Each robot's ABS housing is held by four M5 screws, and at every screw a gap of 12.35 mm lies between the inside of the 3 mm wall and the steel bracket that holds the nut. Fill that gap, so that tightening to about 1 kN does not draw the wall in. The piece stays on the housing when this is lifted off for service. Inside, the wall is hollow with a radius of about 157 mm. At 200 robots, we need 800 a year.

A short sleeve turns the screw's pull into plain compression. I make it of ABS, like the housing, so one adhesive bonds both faces well and the two expand alike. It is turned and parted off from bar, which needs no tool of its own.

The length is 12 mm. A glue film of 0.25 mm and 0.1 mm of clearance to the bracket make up the rest of the gap, so the housing can still be lowered past the brackets.

The outside is 16 mm across and the bore 5.5 mm, which passes an M5 screw freely. The ring's area is 177 mm², so 1 kN presses it with 5.6 MPa, little for ABS. I keep the diameter small for the curved wall: across 16 mm it is hollow by 8² / (2 × 157) = 0.2 mm, which the glue film fills. A flat end is therefore enough.

The model, in CadQuery:

```python
"""Screw boss."""

import cadquery as cq

SCREW_BOSS_D, SCREW_BOSS_L = 16, 12
CLEAR = {3: 3.4, 4: 4.5, 5: 5.5, 6: 6.6}  # clearance holes, ISO 273 medium

boss = (
    cq.Workplane("XY")
    .circle(SCREW_BOSS_D / 2)
    .circle(CLEAR[5] / 2)
    .extrude(SCREW_BOSS_L)
)

result = boss
```
